The tether of an underwater vehicle pulls on this post, at worst with 2,250 N straight aft. It stands between deck and hull on the centreline. Heights start at the deck's top, and distances aft at the middle of the deck member.

- Deck: four M6 screws from below, at ±15 mm both ways, reaching 32 mm up.
- Hull: underside at height 302, the same four screws from above, reaching 29 mm down.
- Tether end: a 31.8 mm steel shank enters 53 mm aft at height 154 and rises aft at 45 degrees. Its 40 mm flange seats 60 mm further along. The steel ends 90 mm along, and from there a bend restrictor lets the tether turn straight aft.
- A 50 mm wide keeper takes the pull, square to the shank at the entry, from 20 mm below its axis to 36 mm above, on two M6 screws at ±15 across and 26 above.
- The tether's tail runs on forward and down along the same axis and must hang free.

Thruster ducts stand 45 mm off the centreline on both sides. Sea water; 40 a year.

A straight post would block the tail, so this one bends aft in a knee. Its upper limb is square to the tether, 60 mm deep, and gives shank, keeper and flange flat seats. The inside corner of the knee lies 29 mm from the tether's axis, so that its 8 mm radius ends 1 mm short of the keeper.

I rout it from 50 mm polypropylene plate: the whole bend is one flat outline, and the part floats. That width leaves 20 mm to the ducts.

The 32 mm bore is the weak place, with 9 mm of plastic on each side. The tether leaves its steel end at height 154 + 90 × sin 45° = 218 and climbs some 30 mm more in the restrictor before it runs straight aft, so the pull acts at a height of about 250. The hull takes 2,250 × 250/302 = 1,860 N of the snatch, 127 mm above the bore's middle, so the bending is 236 N m. Over 18 mm of width and 60 mm of depth that gives 22 MPa, about 70% of yield.

Foot and head screws pull on steel cross dowels, 22 mm in from each end. The tether's pull presses the keeper against the post, so its two screws carry little and are tapped into the plastic, 16 mm deep.

The model, in build123d:

```python
"""Tow post. x runs aft, y up and z to port; the deck's top lies at y = 278 and the middle of the deck member at x = 425.
The named ways are the vehicle's: for the screw and dowel holes at the post's ends, AFT drills up, AHEAD down and DOWN to starboard."""

import math
from collections import namedtuple
from build123d import *

SIDES = (1, -1)
STARBOARD = (-1, 0, 0)
AFT = (0, 1, 0)
AHEAD = (0, -1, 0)
DOWN = (0, 0, -1)
PITCH = {3: 0.5, 4: 0.7, 5: 0.8, 6: 1, 8: 1.25, 12: 1.75}  # ISO 261 coarse
DECK = 250  # underside of the deck member
MEMBER_H = 28
MEMBER_Y = (-172, -55, 215, 425)
MEMBER_SCREW = 15
MEMBER_TOP = DECK + MEMBER_H
DOWEL_D = 10
TOW_POST = (50, 60)
POST_DOWEL_IN = 22
TOW_AT, TOW_RISE, TOW_KNEE = (478, 432), 45, 29  # the vehicle's y and z (here x and y) where the termination enters the post, its angle, and how far below it the knee lies
TERMINATION_D = 32
KEEPER_SCREW = (15, 26)
HULL_BELLY = 580
Bore = namedtuple("Bore", "at along d depth pitch blind sink flat ream", defaults=(0, False, 0, False, False))


def tapped(at, along, d, depth, blind=True, pitch=None):
    return Bore(at, along, d, depth, pitch or PITCH[d], blind)


def corners_of(width, height):
    return [(a * width / 2, b * height / 2) for a in SIDES for b in SIDES]


def facing(at, z_dir, x_dir=None):
    return Plane(origin=at, x_dir=x_dir, z_dir=z_dir).location


def drill(holes):
    """Cuts the holes. A blind thread has three pitches of core hole and the drill's point under it."""
    for h in holes:
        level = Plane(origin=h.at, z_dir=h.along).offset
        cuts = [Solid.make_cylinder(h.d / 2, h.depth, level(0))]
        if h.blind:
            core, end = (h.d - h.pitch) / 2, h.depth + 3 * h.pitch
            cuts += [Solid.make_cylinder(core, end, level(0)), Solid.make_cone(core, 0, 0.6 * core, level(end))]
        if h.sink:
            cuts.append(Solid.make_cone(h.sink / 2, 0, h.sink / 2, level(0)))
        add(cuts, mode=Mode.SUBTRACT, clean=False)


def outline(points):
    """A closed outline through (u, v); a third number rounds that corner, or chamfers it if negative."""
    with BuildSketch(mode=Mode.PRIVATE) as sketch:
        Polygon(*[p[:2] for p in points], align=None)
        for u, v, size in (p for p in points if len(p) > 2):
            corner = sketch.vertices().sort_by_distance((u, v, 0))[0]
            fillet(corner, size) if size > 0 else chamfer(corner, -size)
    face = sketch.sketch.face()
    return face if face.normal_at().Z > 0 else -face


POST_SCREWS = corners_of(2 * MEMBER_SCREW, 2 * MEMBER_SCREW)
TOW_WAY = Vector(AFT).rotate(Axis.X, TOW_RISE)
TOW_FRAME = facing((0, *TOW_AT), TOW_WAY, STARBOARD)
POST_DOWEL_Z = (MEMBER_TOP + POST_DOWEL_IN, HULL_BELLY - POST_DOWEL_IN)


def on_post(*point):
    """A point of the termination's frame in the post's: y, z and x of the vehicle."""
    x, y, z = (TOW_FRAME * Pos(*point)).position
    return y, z, x


TOW_POST_HOLES = [Bore(on_post(0, 0), (TOW_WAY.Y, TOW_WAY.Z, 0), TERMINATION_D, TOW_POST[1])]
TOW_POST_HOLES += [tapped(on_post(s * KEEPER_SCREW[0], KEEPER_SCREW[1]), (TOW_WAY.Y, TOW_WAY.Z, 0), 6, 16) for s in SIDES]
TOW_POST_HOLES += [Bore((MEMBER_Y[3] + s * MEMBER_SCREW, z, TOW_POST[0] / 2), DOWN, DOWEL_D + 0.2, TOW_POST[0]) for s in SIDES for z in POST_DOWEL_Z]
TOW_POST_HOLES += [Bore((MEMBER_Y[3] + y, z, x), way, 7, POST_DOWEL_IN + 11, blind=True) for x, y in POST_SCREWS for z, way in ((MEMBER_TOP, AFT), (HULL_BELLY, AHEAD))]

(y, z, _), slope = on_post(0, -TOW_KNEE), math.tan(math.radians(TOW_RISE))
front, back, apex = MEMBER_Y[3] - TOW_POST[1] / 2, MEMBER_Y[3] + TOW_POST[1] / 2, y + TOW_POST[1] / TOW_WAY.Y
inner, outer = (y - front) / slope, (apex - back) / slope
with BuildPart() as post:
    extrude(outline([(front, MEMBER_TOP), (front, z - inner, 8), (y, z, 8), (front, z + inner, 8), (front, HULL_BELLY),
                     (back, HULL_BELLY), (back, z + outer, 8), (apex, z, 40), (back, z - outer, 8), (back, MEMBER_TOP)]), TOW_POST[0] / 2, both=True)
    drill(TOW_POST_HOLES)

result = post.part
```
